Job: roll over a straw mat lying on sand and push its middle down into the ground, so that both edges stand up. The straw must be carried down, not cut.

- At work the disc's axis is 64 mm above the sand. The mat's middle has to go at least 120 mm deep.
- It turns freely on a hub with a 40 mm spigot, a 100 mm flange and six M8 threads on an 80 mm circle.
- The nearest fixed part in the disc's plane is 207 mm from the axis.
- Load: 400 N upward from the sand at the rim, with blows from buried stones.
- Sand scours it all day at 0.5 m/s.
- An actuator lifts it at every row's end, so weight counts.
- Ten a year.

The depth needs a radius of at least 64 + 120 = 184 mm, and the neighbour allows 207 mm. I take 200 mm, which reaches 136 mm deep and leaves 7 mm free.

Wear plate of 450 HB is sold hard, so the disc is laser-cut to its final shape with no heat treatment that could warp it. At 4 mm the rim is narrow enough to enter the sand, but not sharp.

Twenty-four round notches, 12 mm deep, leave blunt teeth about 16 mm wide at the rim. They catch the straw and take it down without slicing it.

Six 92 mm holes save 1.25 kg and leave about 2.4 kg. At least 24 mm of plate remains between them and the notches. The centre hole is 40.3 mm, so the hub's spigot centres the disc and the six M8 bolts only clamp it. Powder coat protects the faces; the sand will strip the rim.

The model, in FreeCAD:

```python
"""Press disc."""

import FreeCAD as App
import Part
from FreeCAD import Vector

CLEAR = {3: 3.4, 4: 4.5, 5: 5.5, 6: 6.6, 8: 9, 10: 11, 12: 12.5}  # holes for screws
DISC_D, DISC, DISC_NOTCHES, DISC_PCD = 400, 4, 24, 80
Z = Vector(0, 0, 1)


def polar_cylinders(r, radius, count, start_angle=0):
    """Cylinders of radius r through the disc, evenly spaced on a circle."""
    cylinder = Part.makeCylinder(r, DISC + 2, Vector(radius, 0, -1))
    return [cylinder.rotated(Vector(), Z, start_angle + i * 360 / count) for i in range(count)]


disc = Part.makeCylinder(DISC_D / 2, DISC)
# blunt teeth, which carry the straw down without cutting it
disc = disc.cut(polar_cylinders(20, DISC_D / 2 + 8, DISC_NOTCHES))
disc.rotate(Vector(), Z, 180 / DISC_NOTCHES)  # half a pitch, so that a tooth points along x

holes = [Part.makeCylinder(20.15, DISC + 2, Vector(0, 0, -1))]
holes += polar_cylinders(46, 118, 6, start_angle=30)  # lightening holes
holes += polar_cylinders(CLEAR[8] / 2, DISC_PCD / 2, 6)
disc = disc.cut(holes).removeSplitter()

result = disc
Part.show(result)
```
